This piece tops the rack of a slide staining jar. It closes the mouth during soaking, is what the user lifts by, keeps the slides in, and swings aside 90° at a push of 1 to 4 N. Datum: mouth's centre at ledge height, in mm. The mouth is 57.6x54.7. The ledge, in a recess 61x58 and 1.5 deep, rises 0.5° to front and rear; notches there are 20.2 wide. There is 26 free above. The basket's 4.8 pivot holes lie 54 below, in bosses 44.4 across, with ramps leading in from the basket's edges. Above each hole, by 17.5, is a hollow 7.1x3.8 and 1.0 deep, with 30° flanks, in faces 44.2 across. Slides reach 49.7 above the pivots and 13.3 either side. Low down the jar is 51.2 wide inside. On the bench the pivots stand 30.5 high. A snagged rack sees 15 N. Alcohol, xylene, autoclave at 121 °C; 50,000 yearly.

I need a plate, a grip and two springs in one piece that stands alcohol, xylene and repeated steam at 121 °C, so acetal copolymer, injection moulded; the homopolymer suffers sooner from steam. The mould opens front to back and parts along the handle and the arms' middles. Pins and pips then lie on the parting and need no side cores, and the plate's 0.5° draft matches the ledge.

The plate is 60 x 57, with 0.5 of play a side. Its tabs, 19.6 wide, reach 32, so on the bench one of them props the opened cover at about 88°. The plate clears the slides' corners by 2.5. A fin 30 long and 9.9 high is the handle.

The arms are 20 x 2.5 and 49.8 across outside, which clears the jar. Their 4.5 pins are 3.2 long: they bear 15 N along the arms, but about 4 N outward frees one. Pips 1.2 high sit 0.9 deep in the hollows. At an estimated 3.3 N/mm an arm, they leave at about 1.5 N on the handle, to be tested.

CAD program (CadQuery, mm):

```python
"""Rack cover. Drawn about the middle of the plate's underside."""

from math import radians, tan
import cadquery as cq

DRAFT = 0.5
SOFT_R = 0.4
SLOPE = tan(radians(DRAFT))
PLATE_W, PLATE_D, PLATE_R = 60, 57, 2.5
TAB_W, TAB_Y, TAB_R = 19.6, 32, 1.5
COVER_T, COVER_TAPER, TAB_STEP = 2.6, 0.5, 0.6
HANDLE_L, HANDLE_H, HANDLE_T, HANDLE_R, BORDER, PANEL_DEPTH = 30, 9.9, 2.6, 4, 1.3, 0.4
ARM_X, ARM_T, ARM_W, ARM_L = 22.4, 2.5, 20, 54
GUSSET_L, GUSSET_H, GUSSET_T = 19, 1.6, 1.4
PIVOT_D = 4.5
PIVOT_L = 3.2
PIVOT_SLANT = 1.7
DETENT_R, DETENT_L, DETENT_W, DETENT_RAMP, PIP_H = 17.5, 8.5, 5.2, 30, 1.2


def slab(outline, thick, fall):
    """An outline with rounded top edges, thick at y = 0; its underside lies on the seat, and by the tab's tip its top has fallen so far."""
    profile = (
        cq.Workplane("YZ")
        .workplane(offset=-PLATE_W)
        .polyline([(0, 0), (2 * TAB_Y, 2 * TAB_Y * SLOPE), (2 * TAB_Y, thick - 2 * fall), (0, thick)])
        .close()
        .extrude(2 * PLATE_W)
    )
    return (
        cq.Workplane("XY")
        .placeSketch(outline)
        .extrude(thick + 1)
        .intersect(profile)
        .faces(">Z")
        .edges()
        .filter(lambda e: e.Center().y > 1)
        .fillet(SOFT_R)
    )


def half_plate(taper, y=PLATE_D / 2):
    """Half the outline that lies in the jar's rim; it is widest across its middle."""
    x = PLATE_W / 2
    return (
        cq.Sketch()
        .polygon([(-x, 0), (x, 0), (x - taper, y), (taper - x, y), (-x, 0)])
        .vertices(">Y")
        .fillet(PLATE_R)
        .reset()
    )


def tab():
    return (
        cq.Sketch()
        .push([(0, TAB_Y - TAB_W / 4)])
        .rect(TAB_W, TAB_W / 2)
        .reset()
        .vertices()
        .fillet(TAB_R)
        .reset()
    )


def detent(height):
    """The oval pip on the right arm, with flanks that match those of the basket's hollow; about the pivot."""
    depth = height + 0.1
    inset = depth * tan(radians(90 - DETENT_RAMP))
    return (
        cq.Workplane("YZ", origin=(ARM_X + 0.1, 0, DETENT_R))
        .slot2D(DETENT_L, DETENT_W)
        .workplane(offset=-depth)
        .slot2D(DETENT_L - 2 * inset, DETENT_W - 2 * inset)
        .loft()
    )


def arm():
    """The cover's right arm, with gussets, pivot pin and detent pip."""
    blade = (
        cq.Workplane("XZ")
        .center(ARM_X + ARM_T / 2, COVER_T / 2 - (ARM_L + ARM_W) / 2)
        .rect(ARM_T, ARM_L + ARM_W)
        .extrude(ARM_W / 2, taper=DRAFT)
        .mirror("XZ", union=True)
        .intersect(cq.Workplane("YZ").slot2D(2 * ARM_L + ARM_W, ARM_W, 90).extrude(PLATE_W))
    )
    gussets = (
        cq.Workplane("XZ")
        .workplane(offset=-GUSSET_T / 2)
        .polyline([(ARM_X - GUSSET_H, COVER_T / 2), (ARM_X + 0.1, -GUSSET_L), (ARM_X + ARM_T - 0.1, -GUSSET_L),
                   (ARM_X + ARM_T + GUSSET_H, COVER_T / 2)])
        .close()
        .extrude(GUSSET_T)
    )
    pivot = (
        cq.Workplane("YZ", origin=(ARM_X - PIVOT_L, 0, -ARM_L))
        .circle(PIVOT_D / 2)
        .extrude(PIVOT_L + ARM_T / 2)
        .edges("<X")
        .chamfer(0.3)
    )
    # The pin's tip slants on the side that leads at assembly; the basket hangs on its full length
    slant = (
        cq.Workplane("XY")
        .box(PIVOT_SLANT * 2 ** 0.5, PIVOT_D, PIVOT_SLANT * 2 ** 0.5)
        .rotate((0, 0, 0), (0, 1, 0), 45)
        .translate((ARM_X - PIVOT_L, 0, -ARM_L - PIVOT_D / 2))
    )
    return (
        blade.union(gussets)
        .union(pivot.cut(slant))
        .union(detent(PIP_H).translate((0, 0, -ARM_L)))
    )


# The plate thins from its middle toward both tabs, which lie a step lower
draw = TAB_Y * SLOPE
cover = (
    slab(half_plate(COVER_TAPER), COVER_T, draw)
    .union(slab(tab(), COVER_T - TAB_STEP, draw))
    .mirror("XZ", union=True)
)

# Fin handle, with a sunk panel in each face
handle = (
    cq.Workplane("XY", origin=(0, 0, COVER_T / 2))
    .box(HANDLE_L, HANDLE_T, HANDLE_H + COVER_T / 2, centered=(True, True, False))
    .edges("|Y and >Z")
    .fillet(HANDLE_R)
)
panel = (
    cq.Workplane("XZ", origin=(0, HANDLE_T / 2, COVER_T + (HANDLE_H - BORDER) / 2))
    .rect(HANDLE_L - 2 * BORDER, HANDLE_H - BORDER)
    .extrude(PANEL_DEPTH)
    .edges("|Y and >Z")
    .fillet(HANDLE_R - BORDER)
)
cover = cover.union(handle.cut(panel).cut(panel.mirror("XZ")))

right_arm = arm()
cover = cover.union(right_arm).union(right_arm.mirror("YZ"))
roots = cq.selectors.BoxSelector((-PLATE_W, -ARM_W / 3, 0), (PLATE_W, ARM_W / 3, 0.1))
cover = cover.edges(roots).filter(lambda e: ARM_W / 3 < e.Length() < ARM_W / 2).fillet(SOFT_R)

result = cover
```
